Design the body that joins the two end shields of a servo motor and carries its stator. Measure z rearward from the front end, x and y from the shaft axis.

- Shields: at z = 0 and 144, each with a 122.94 mm spigot 6 mm long and four M6 screws at x ±57, y ±38, reaching in up to 14.5 mm. The 144 mm helps set the encoder's gap and must hold to 0.03 mm.
- Stator: steel, 122.2 ±0.055 mm across, z 36 to 86, entering from the front. It must stay put under 14.3 N m with the body at 110 °C. The cover on its winding, 115 mm across, reaches back to z 103.
- Brake behind it: 96 mm across, with leads round it.
- Mounting bolts: M8 heads, 13 mm across, at x and y ±51.3, on the front shield's rear face.
- Connector box: on a flat at y = 65, four M4 screws at x ±19.5, z 96.5 and 133.5, reaching in 6 mm. A 21 x 11.2 mm grommet passes through at x −3.1, z 119.3. An M4 earth screw sits at x 12.2, z 111.5.

Stay within 130 mm square. Still air cools it; IP54. 12,000 a year.

Everything outside runs straight from end to end, so I extrude the section in 6063-T6, saw it 1 mm long, then face it to 144 mm and bore it from both ends. A saw alone can't hold 0.03 mm. Aluminium also spreads the stator's heat.

The stator seat is 122 mm, 0.2 mm under the stack. Aluminium outgrows steel by 0.0014 mm per kelvin here, so even the slackest fit, 0.13 mm, holds to about 110 °C. The bore behind the seat stays at 116 mm, which leaves a 3 mm shoulder for the stack to stop on. Both ends open to 123 mm for the spigots, with 3.5 mm of wall at the middle of each flat.

The corners are notched to 44.5 mm from the axis, 0.27 mm clear of the bolt heads. The M6 threads run in the metal beside the notches, which ends in round lugs.

The four M4 holes for the box's screws lie outside its gasket, so they are blind and can't leak. Their drill points stop about 1 mm short of the bore. The earth lug gets a milled seat 0.3 mm deep. Grooves up to 6.5 mm deep run along all four sides.

The model, in CadQuery:

```python
"""Housing, with its front end at z = 0. Sizes named ..._AT count from the motor's mounting face, FLANGE_T (12 mm) further forward."""

import math
import cadquery as cq

FRAME = 130
HALF = FRAME / 2
FLANGE_T = 12
TIE_X, TIE_Y = 57, 38  # the M6 screws of both shields
TIE_THREAD = 17
TAP_DRILL = {3: 2.5, 4: 3.3, 6: 5}
PITCH = {3: 0.5, 4: 0.7, 6: 1}
HOUSING_L = 144
NOTCH, NOTCH_R = 44.5, 6  # room for the heads of the mounting bolts
BEAD_R, BEAD_Y = 6, 40.5
TOP_GROOVES = [(29.5, 34.5, 6.5), (37, 41.5, 3.5)]  # from, to, depth
SIDE_GROOVES = [(19.5, 24, 2.5), (26.5, 31.5, 5)]
HOUSING_BORE = 116  # as extruded
SPIGOT_D = 123
SPIGOT_L = 6
WINDOW_W, WINDOW_L, WINDOW_R, WINDOW_X, WINDOW_AT = 21, 11.2, 2.5, -3.1, 131.3  # for the sockets of motor and brake
EARTH_X, EARTH_AT, EARTH_SPOT_W, EARTH_SPOT = 12.2, 123.5, 8.6, 0.3  # the lug's seat is milled, and masked from the paint
FOOT_THREAD, FOOT_RUN_OUT = 7.1, 1.6  # blind holes under the box; the run-out is in pitches
SHEET, SHEETS = 0.5, 100
STACK_AT, STACK_L = 48, SHEET * SHEETS
STACK_END = STACK_AT + STACK_L
STATOR_D = 122
BOX_AT, BOX_L = 113, 28  # its face, and the length of its head
FOOT_OUT = 9
FOOT_X = 19.5
FOOT_Z = (-FOOT_OUT / 2, BOX_L + FOOT_OUT / 2)
TAG_REACH = 7.5


def slope(angle, length):
    return length * math.tan(math.radians(angle))


def corners_of(x, y):
    return [(x, y), (-x, y), (-x, -y), (x, -y)]


def four_ways(quarter):
    """A whole outline from its first quadrant, which runs anticlockwise."""
    half = quarter + [(-x, y, r) for x, y, r in reversed(quarter)]
    return half + [(-x, -y, r) for x, y, r in half]


def rounding(before, corner, after):
    """Start, middle and end of the arc that rounds a corner (x, y, radius)."""
    here = cq.Vector(*corner[:2])
    back, on = (cq.Vector(*before[:2]) - here).normalized(), (cq.Vector(*after[:2]) - here).normalized()
    half, radius = math.acos(back.dot(on)) / 2, corner[2]
    leg = radius / math.tan(half)
    return here + back * leg, here + (back + on).normalized() * (radius / math.sin(half) - radius), here + on * leg


def outline(corners):
    """A closed wire through rounded corners (x, y, radius)."""
    bends = [rounding(a, b, c) for a, b, c in zip(corners[-1:] + corners[:-1], corners, corners[1:] + corners[:1])]
    last = bends[-1][2]
    path = cq.Workplane("XY").moveTo(last.x, last.y)
    for start, middle, end in bends:
        path = path.lineTo(start.x, start.y).threePointArc(middle, end)
    return path.close()


def turned(corners):
    """A half section (radius, z), revolved about the z axis."""
    return cq.Workplane("XZ").polyline(corners).close().revolve(360, (0, 0, 0), (0, 1, 0))


def swarf(profile, toward):
    """All that lies between a turned profile and the level `toward`."""
    return turned(profile + [(profile[-1][0], toward), (profile[0][0], toward)])


def drill_depth(size, thread, run_out=3):
    return thread + run_out * PITCH[size]


def tapped(size, thread, run_out=3):
    """A blind tapped hole from z = 0 down, with the drill's point."""
    core, depth = TAP_DRILL[size] / 2, drill_depth(size, thread, run_out)
    return turned([(0, 0), (size / 2, 0), (size / 2, -thread), (core, -thread), (core, -depth), (0, -depth - slope(31, core))]).val()


def facing_up(y):
    """A plane at height y that looks up: its own y runs toward the shaft end."""
    return cq.Plane(origin=(0, y, 0), xDir=(1, 0, 0), normal=(0, 1, 0))


TIE_HOLES = corners_of(TIE_X, TIE_Y)
FOOT_HOLES = [(x, z) for z in FOOT_Z for x in (-FOOT_X, FOOT_X)]


def bead(y, radius, ledge):
    """Corners of the round lug at the end of a notch's ledge, from the side inward."""
    rise = y + radius - ledge
    reach = HALF - radius - slope(15, radius)
    return [(HALF, y + radius, radius - 0.1), (reach, y + radius, radius - 0.3), (reach - rise / slope(28, 1), ledge, 2)]


def housing_outline():
    quarter = []
    for start, end, depth in SIDE_GROOVES:
        quarter += [(HALF, start, 0.5), (HALF - depth, start, 1), (HALF - depth, end, 1), (HALF, end, 0.5)]
    quarter += bead(BEAD_Y, BEAD_R, NOTCH) + [(NOTCH, NOTCH, NOTCH_R), (NOTCH, HALF, 1.2)]
    for start, end, depth in reversed(TOP_GROOVES):
        quarter += [(end, HALF, 0.5), (end, HALF - depth, 1), (start, HALF - depth, 1), (start, HALF, 0.5)]
    return four_ways(quarter)


STATOR_SEAT = (STACK_AT - FLANGE_T - 2, STACK_END - FLANGE_T)
HOUSING_FRONT_PROFILE = [(SPIGOT_D / 2 + 0.5, 0), (SPIGOT_D / 2, 1.2), (SPIGOT_D / 2, STATOR_SEAT[0] - 1.5), (STATOR_D / 2, STATOR_SEAT[0]),
                         (STATOR_D / 2, STATOR_SEAT[1]), (HOUSING_BORE / 2 - 0.5, STATOR_SEAT[1])]
HOUSING_REAR_PROFILE = [(SPIGOT_D / 2 + 0.5, HOUSING_L), (SPIGOT_D / 2, HOUSING_L - 1.2), (SPIGOT_D / 2, HOUSING_L - SPIGOT_L - 0.5), (HOUSING_BORE / 2 - 0.5, HOUSING_L - SPIGOT_L - 0.5)]
HOUSING_FOOT_HOLES = [(x, FLANGE_T - BOX_AT - z) for x, z in FOOT_HOLES]

housing = (
    outline(housing_outline())
    .extrude(HOUSING_L)
    .faces(">Z")
    .workplane()
    .hole(HOUSING_BORE)
    .cut(swarf(HOUSING_FRONT_PROFILE, -1))
    .cut(swarf(HOUSING_REAR_PROFILE, HOUSING_L + 1))
)

tie_hole = tapped(6, TIE_THREAD)
for end in (cq.Workplane("back"), cq.Workplane("XY", origin=(0, 0, HOUSING_L))):
    housing = housing.cut(end.pushPoints(TIE_HOLES).eachpoint(lambda loc: tie_hole.moved(loc), True))

top = facing_up(HALF)
window = (
    cq.Workplane(top)
    .center(WINDOW_X, FLANGE_T - WINDOW_AT)
    .rect(WINDOW_W, WINDOW_L)
    .extrude(-HALF / 4)
    .edges("|Y")
    .fillet(WINDOW_R)
)
earth_hole = cq.Workplane(top).center(EARTH_X, FLANGE_T - EARTH_AT).circle(2).extrude(-HALF / 4)
earth_spot = (
    cq.Workplane(top)
    .center(EARTH_X, FLANGE_T - EARTH_AT - TAG_REACH / 2)
    .slot2D(TAG_REACH + EARTH_SPOT_W, EARTH_SPOT_W, 90)
    .extrude(-EARTH_SPOT)
)
housing = housing.cut(window).cut(earth_hole).cut(earth_spot)

foot_hole = tapped(4, FOOT_THREAD, FOOT_RUN_OUT)
housing = housing.cut(cq.Workplane(top).pushPoints(HOUSING_FOOT_HOLES).eachpoint(lambda loc: foot_hole.moved(loc), True))

result = housing
```
